Two cables and an air hose leave the roof of a robot's junction box and join into one harness. That spot needs a guard against knocks and falling dust. 200 a year.

Datum: the iron wall behind the box, with x to the right and z up from the top of the box's lid.
- The lines rise at x = 40, 34 mm off the wall. They turn left into a clamp at x = -40, z = 40.
- The clamp is 50 mm long in x and 55 mm high, and stands 61.5 mm off the wall.
- The harness, 44 mm thick, leaves to the left.
- The wall has M5 threads at (-32, 93) and (4, 93).
- Two pillars end 65 mm off the wall with M5 threads, at (72, 14) and (72, 66).
- The lid must come off forwards with the guard in place.
- Load: a hand leaning on it.

The guard has to cover front and top, and stay open at the left for the harness. One strip of 2 mm mild steel with two bends does that: a front apron, a 65 mm deep top, and a tab that turns up against the wall. It is laser-cut, bent and powder coated black, with no tooling for 200 a year.

The apron's inner face lies on the pillars at 65 mm, which leaves 3.5 mm over the clamp. Its lower edge stops 2 mm above the lid's top, so the lid can come off forwards. The hood is 151 mm long and covers the clamp at one end and the pillars at the other. The tab is narrowed to 68 mm round its two screws. On both sides of it the top stops 5 mm short of the wall, to clear the bend; dust that falls through there lands behind the lines. Tab and pillars hold the sheet at the back and at the front right, so a leaning hand can't fold it. All four holes are 5.5 mm.

CAD program (OpenSCAD, mm):

```openscad
// Harness hood.
//
// x is the brief's. The wall is the plane y = -231, with the front toward -y, and the top of the box's lid is at z = 498.

$fn = 96;
eps = 0.01;

CLEAR = 5.5;  // M5

CHEEK_FACE = 231;
JUNCTION_Z = [402, 498];
SHEET = 2;
HOOD_X = [-69, 82];
HOOD_TOP = 578;
HOOD_FRONT = 296;
HOOD_TAB = [-48, 20, 600];
HOOD_SCREWS = [[-32, 591], [4, 591]];
HOOD_PILLARS = [[72, 512], [72, 564]];
HOOD_BOTTOM = JUNCTION_Z[1] + 2;

function arc(centre, r, from, to, steps = $fn / 4) =
    [for (i = [0:steps])
        let (a = from + (to - from) * i / steps)
        centre + r * [cos(a), sin(a)]];

module block(x0, x1, y0, y1, z0, z1) {
    translate([x0, y0, z0]) cube([x1 - x0, y1 - y0, z1 - z0]);
}

// Bent sheet, with an inside bend radius of one thickness
module section() {
    inner = SHEET;
    outer = 2 * SHEET;
    front_bend = [-HOOD_FRONT + inner, HOOD_TOP - inner];
    wall_bend = [-CHEEK_FACE - outer, HOOD_TOP + outer];
    tab_top = HOOD_TAB[2] + 2;

    polygon(concat(
        [[-HOOD_FRONT, HOOD_BOTTOM]],
        arc(front_bend, inner, 180, 90),
        arc(wall_bend, outer, 270, 360),
        [[-CHEEK_FACE, tab_top], [-CHEEK_FACE - SHEET, tab_top]],
        arc(wall_bend, inner, 360, 270),
        arc(front_bend, outer, 90, 180),
        [[-HOOD_FRONT - SHEET, HOOD_BOTTOM]]
    ));
}

// Clearance holes through the sheet whose back is at y = -face
module holes(points, face) {
    for (p = points)
        translate([p[0], -face + eps, p[1]])
            rotate([90, 0, 0])
                cylinder(d = CLEAR, h = SHEET + 2 * eps);
}

module hood() {
    difference() {
        // the section is drawn in y and z, and runs along x
        translate([HOOD_X[0], 0, 0])
            rotate([90, 0, 90])
                linear_extrude(height = HOOD_X[1] - HOOD_X[0])
                    section();

        for (x = [[HOOD_X[0] - eps, HOOD_TAB[0]], [HOOD_TAB[1], HOOD_X[1] + eps]])
            block(x[0], x[1], -CHEEK_FACE - 2 * SHEET - 1, -CHEEK_FACE + eps, HOOD_TOP - 1, HOOD_TAB[2] + 3);

        holes(HOOD_SCREWS, CHEEK_FACE);
        holes(HOOD_PILLARS, HOOD_FRONT);
    }
}

hood();
```
